A thin radio aerial comes out under one arm of a drone, right in the propeller's wash, and must not whip about or touch the blades. Something has to hold it between the arm and the landing leg. Measure r from the craft's centre and z up from the arm's axis.

- Aerial: coaxial lead, 1.13 mm, leaves the arm's underside at r = 275, z = −7.5. It should run straight down and outward, and end near r = 286, z = −24.
- Leg: a cone, 16 mm across at r = 300, z = −5, narrowing to 10 mm over 162 mm and leaning 6.5° inward. Its flange, 28 mm across, is sunk into the arm's underside and reaches down to z = −8. A low rib, 1.6 mm wide, runs down its inner side for the first 15 mm.
- The arm's underside must stay free, at about z = −7.5.
- No metal near the aerial.
- Loads: wash and handling only.
- One per craft, 100 a year.

A small fin bonded to the leg does this without a screw. PA12 is no metal, and sintering forms the hollow that fits the leaning cone; the fin is printed on its side.

It is 5.5 mm thick and runs from z = −8.5 to −30, so it stops 1 mm short of the arm and 0.5 mm short of the leg's flange. Its outer edge is hollowed to the leg's taper with 0.05 mm to spare, which leaves a thin, even bond. A 2 mm slot clears the leg's rib.

The groove runs straight from the arm's outlet to the point where the aerial ends, about 33° from vertical. At 2.4 mm wide it takes the 1.13 mm lead and a dab of glue. It is open along one face, so the aerial is laid in sideways after the fin is in place, with no need to thread it. The inner edge is rounded generously at the bend.

The part in CadQuery (millimetres):

```python
"""Aerial holder. A fin between the near right arm and its leg; x runs out along the arm from the craft's centre, z up from the arm's axis."""

import math
import cadquery as cq

MOTOR_R = 300
ARM_Z = 176
POD_H = 15
AERIAL_R = 275
AERIAL_TIP = (286, -24)
FIN_T = 5.5
LEG_LEAN = 6.5
LEG_TOP_D = 16
LEG_END_D = 10
FLANGE_SUNK = 2.5
FOOT_H, FOOT_EDGE = 10, 2
LEG_Z = ARM_Z - POD_H / 2 + FLANGE_SUNK
LEG_L = (LEG_Z - FOOT_EDGE - (LEG_END_D / 2 - FOOT_EDGE) * math.sin(math.radians(LEG_LEAN))) / math.cos(math.radians(LEG_LEAN)) - FOOT_H + FOOT_EDGE

top, (tip_r, tip_z) = -POD_H / 2 - 1, AERIAL_TIP
mouth = cq.Vector(AERIAL_R + 1, 0, top)
way = cq.Vector(tip_r, 0, tip_z) - mouth

fin = (
    cq.Workplane("XZ")
    .polyline([(AERIAL_R - 2.5, top), (AERIAL_R + 2, top - 10), (tip_r + 2, tip_z - 6), (MOTOR_R - 6, tip_z - 6), (MOTOR_R - 6, top)])
    .close()
    .extrude(FIN_T / 2, both=True)
    .edges(cq.selectors.NearestToPointSelector((AERIAL_R + 2, 0, top - 10)))
    .fillet(16)
)

leg = (
    cq.Workplane("XZ")
    .polyline([(0, 0), (LEG_TOP_D / 2 + 0.05, 0), (LEG_END_D / 2 + 0.05, -LEG_L), (0, -LEG_L)])
    .close()
    .revolve(360, (0, 0), (0, 1))
    .union(cq.Workplane("XY", origin=(0, 0, -20)).box(LEG_TOP_D + 3, 2, 20, centered=(True, True, False)))
    .rotate((0, 0, 0), (0, 1, 0), LEG_LEAN)
    .translate((MOTOR_R, 0, LEG_Z - ARM_Z))
)

# groove for the aerial
groove = (
    cq.Workplane(cq.Plane(origin=mouth - way * 0.1, xDir=cq.Vector(0, 1, 0).cross(way), normal=way))
    .moveTo(-1.2, FIN_T)
    .lineTo(-1.2, 0)
    .threePointArc((0, -1.2), (1.2, 0))
    .lineTo(1.2, FIN_T)
    .close()
    .extrude(1.15 * way.Length)
)

result = fin.cut(leg).cut(groove)
```
